A servo motor is bolted to its machine by this piece, which also carries the front shaft bearing, 28 mm across, from 10 to 18 mm behind the mounting face, and must hold it both ways against 219 N radially and 130 N of forward thrust. The machine side is fixed: 58 mm square, pilot 40 j6 standing 2 mm forward, and four 5.5 mm holes on a 63 mm circle on the diagonals; behind it, a housing with a 50 mm bore begins 7 mm back, drawn up by four M3 cap screws on a 57 mm circle at 60° and every 90° on, whose heads must lie under the face, and clocked by a 2.5 mm dowel at radius 28.5 mm and 300°, all angles counted anticlockwise from the right as seen from the rear. The flange gets hot with the motor, the joint must keep out splashes, the stator's resin begins 16.8 mm back but leaves a 35 mm recess to 20.6 mm, and we need 20,000 a year.

Die-cast A380 suits the volume and the pocketed shape; the faces that matter are then turned. Mounting face, pilot and bearing seat are cut in one chucking, so the shaft runs true to the machine.

The bearing seat is 28.02 mm, for bonding, because aluminium grows away from a pressed steel ring. A 24.5 mm lip stops the bearing at the rear and a circlip groove at the front, where the thrust goes. The hub is 34 mm across at its end, which leaves 3 mm of wall round the seat and fits the resin's recess.

Between hub and spigot the casting is hollowed to a 3.5 mm web with eight ribs, 2 mm wide at their tops. The 49.96 mm spigot centres the housing and carries an O-ring groove 47.7 mm across, so a 1.5 mm cord is squeezed to 1.15 mm. Counterbores 3.3 mm deep sink the 3 mm screw heads.

The part in CadQuery (millimetres):

```python
"""Front flange."""

import math
import cadquery as cq

FRAME = 58
STOCK = 0.4  # on faces of the castings that are machined
EDGE = 0.3  # broken edges
LEAD_IN = 0.5
DRILL_POINT = 140
FLANGE_T = 7
FLANGE_CORNER = 3
FLANGE_DRAFT = 1.5
PILOT_D, PILOT_H = 40, 2
PILOT_RECESS_D = 34
MOUNT_CIRCLE, MOUNT_D = 63, 5.5
TIE_CIRCLE, TIE_ANGLE = 57, 60
TIE_CLEAR_D = 3.4
TIE_SINK_D, TIE_SINK = 7.2, 3.3
FRONT_BEARING = (12, 28, 8)  # 6001: bore, outside, width
FRONT_BEARING_AT = 10
FRONT_HUB_BORE = FRONT_BEARING[1] + 0.02  # H7: the fixed bearing is bonded in with a retaining compound for 175 C, as a press fit in aluminium is gone at 55 C
BORE_GROOVE_D, BORE_GROOVE_W = 29.4, 1.3  # DIN 472
FRONT_HUB_D, FRONT_HUB_END, FRONT_LIP_D = 34, 20, 24.5
FLANGE_WEB, FLANGE_RIB, FLANGE_RIB_TOP = 3.5, 2, 10
SPIGOT_D, SPIGOT_L, SPIGOT_BORE = 49.96, 4.5, 44.6
O_GROOVE_D, O_GROOVE_W, O_GROOVE_AT = 47.7, 2, 1.2
DOWEL_D = 2.5
DOWEL_ANGLE = 300
DOWEL_HOLE = 4
DOWEL_PRESS_D = DOWEL_D - 0.02
BORE_RING_T = 1.2
BORE_GROOVE_AT = FRONT_BEARING_AT - BORE_RING_T


def polar(r, angle):
    return r * math.cos(math.radians(angle)), r * math.sin(math.radians(angle))


def slope(length, angle):
    return length * math.tan(math.radians(angle))


TIE_PLACES = [polar(TIE_CIRCLE / 2, TIE_ANGLE + 90 * k) for k in range(4)]
MOUNT_PLACES = [polar(MOUNT_CIRCLE / 2, 45 + 90 * k) for k in range(4)]
DOWEL_PLACE = polar(TIE_CIRCLE / 2, DOWEL_ANGLE)


def half_section(*points, round_at=(), radius=0.8):
    """A section through (diameter, z) points, to revolve about Z; the points numbered in round_at get a radius."""
    corners = [(d / 2, z) for d, z in points]
    section = cq.Sketch().polygon([*corners, corners[0]])
    for k in round_at:
        section = section.vertices(cq.selectors.NearestToPointSelector((*corners[k], 0))).fillet(radius).reset()
    return cq.Workplane("XZ").placeSketch(section)


def blind_hole(d, depth, drill_d, drill_depth, point=DRILL_POINT):
    """A tapped or reamed hole from z = 0 down, with the rest of the drilled hole and the drill's point."""
    return half_section(
        (0, 0), (d, 0), (d, -depth), (drill_d, -depth), (drill_d, -drill_depth),
        (0, -drill_depth - slope(drill_d / 2, 90 - point / 2))).revolve()


def dowel_seat():
    return blind_hole(DOWEL_PRESS_D, DOWEL_HOLE, DOWEL_D - 0.2, DOWEL_HOLE + 0.6)


def facing_front(part, places):
    """The places on the front face, z = 0, to drill from there."""
    front = cq.Workplane(cq.Plane(origin=(0, 0, 0), xDir=(1, 0, 0), normal=(0, 0, -1)))
    return part.copyWorkplane(front).pushPoints([(x, -y) for x, y in places])


def spigot_profile(z, way):
    """Points along a spigot from its root at z to its tip, past the O-ring groove."""
    steps = [(SPIGOT_D, 0), (SPIGOT_D, O_GROOVE_AT), (O_GROOVE_D, O_GROOVE_AT), (O_GROOVE_D, O_GROOVE_AT + O_GROOVE_W), (SPIGOT_D, O_GROOVE_AT + O_GROOVE_W),
             (SPIGOT_D, SPIGOT_L - LEAD_IN), (SPIGOT_D - 2 * LEAD_IN, SPIGOT_L)]
    return [(d, z + way * s) for d, s in steps]


def flange_casting():
    bore, seat_end = FRONT_BEARING[1], FRONT_BEARING_AT + FRONT_BEARING[2]
    back, tip, nose = FLANGE_T + STOCK, FLANGE_T + SPIGOT_L + STOCK, -PILOT_H - STOCK
    front = cq.Workplane("XY", origin=(0, 0, -STOCK))
    plate = (
        front.placeSketch(cq.Sketch().rect(FRAME, FRAME).vertices().fillet(FLANGE_CORNER))
        .extrude(FLANGE_T + 2 * STOCK, taper=FLANGE_DRAFT)
        .faces(">Z").workplane().hole(SPIGOT_BORE + 2)
    )
    hub = half_section(
        (SPIGOT_D + 1.2, -STOCK), (PILOT_D + 1.2, -STOCK), (PILOT_D + 0.8, nose), (PILOT_RECESS_D - 0.8, nose), (PILOT_RECESS_D - 1.3, -STOCK),
        (bore - 0.5, -STOCK), (bore - 1.8, seat_end - STOCK), (FRONT_LIP_D - 0.8, seat_end - STOCK), (FRONT_LIP_D - 1.3, FRONT_HUB_END),
        (FRONT_HUB_D, FRONT_HUB_END), (FRONT_HUB_D + 1.4, FLANGE_WEB), (SPIGOT_BORE - 1, FLANGE_WEB), (SPIGOT_BORE, tip),
        (SPIGOT_D + 0.8, tip), (SPIGOT_D + 1.2, back), round_at=(1, 4, 6, 10, 11)).revolve()
    ribs = (
        cq.Workplane("XY", origin=(0, 0, FLANGE_WEB - 1))
        .polarArray((FRONT_HUB_D + SPIGOT_BORE) / 4, 0, 360, 8)
        .rect((SPIGOT_BORE - FRONT_HUB_D) / 2 + 1.6, FLANGE_RIB + 0.8)
        .extrude(FLANGE_RIB_TOP - FLANGE_WEB + 1, taper=3)
    )
    casting = plate.union(hub).union(ribs)
    mount_core = cq.Solid.makeCone(MOUNT_D / 2 - 0.25, MOUNT_D / 2 - 0.75, FLANGE_T + 2 * STOCK)
    for x, y in MOUNT_PLACES:
        casting = casting.cut(cq.Workplane(obj=mount_core.translate(cq.Vector(x, y, -STOCK))))
    tie_core = cq.Solid.makeCone(TIE_SINK_D / 2 - 0.6, TIE_SINK_D / 2 - 0.9, TIE_SINK)
    for x, y in TIE_PLACES:
        casting = casting.cut(cq.Workplane(obj=tie_core.translate(cq.Vector(x, y, -STOCK))))
    return casting


bore, seat_end, tip = FRONT_HUB_BORE, FRONT_BEARING_AT + FRONT_BEARING[2], FLANGE_T + SPIGOT_L
groove, groove_end = BORE_GROOVE_AT, BORE_GROOVE_AT + BORE_GROOVE_W
flange = flange_casting()
# Face, pilot, recess and bearing seat
flange = flange.cut(half_section(
    (0, -PILOT_H - 1), (2 * FRAME, -PILOT_H - 1), (2 * FRAME, 0), (PILOT_D, 0), (PILOT_D, LEAD_IN - PILOT_H), (PILOT_D - 2 * LEAD_IN, -PILOT_H),
    (PILOT_RECESS_D + 2 * EDGE, -PILOT_H), (PILOT_RECESS_D, EDGE - PILOT_H), (PILOT_RECESS_D, 0), (bore + 2 * LEAD_IN, 0), (bore, LEAD_IN),
    (bore, groove), (BORE_GROOVE_D, groove), (BORE_GROOVE_D, groove_end), (bore, groove_end), (bore, seat_end),
    (FRONT_LIP_D, seat_end), (FRONT_LIP_D, FRONT_HUB_END + 1), (0, FRONT_HUB_END + 1)).revolve())
# Back face and spigot
flange = flange.cut(half_section(
    (2 * FRAME, FLANGE_T), *spigot_profile(FLANGE_T, 1), (SPIGOT_BORE - 2, tip), (SPIGOT_BORE - 2, tip + 1), (2 * FRAME, tip + 1)).revolve())
for z in (0, FLANGE_T):
    face = max((f for f in flange.faces("|Z").vals() if abs(f.Center().z - z) < 0.01), key=lambda f: f.Area())
    flange = flange.newObject(face.outerWire().Edges()).chamfer(EDGE)
flange = facing_front(flange, MOUNT_PLACES).cskHole(MOUNT_D, MOUNT_D + 2 * EDGE, 90)
flange = facing_front(flange, TIE_PLACES).cboreHole(TIE_CLEAR_D, TIE_SINK_D, TIE_SINK)
flange = flange.cut(dowel_seat().translate((*DOWEL_PLACE, FLANGE_T)))

result = flange
```
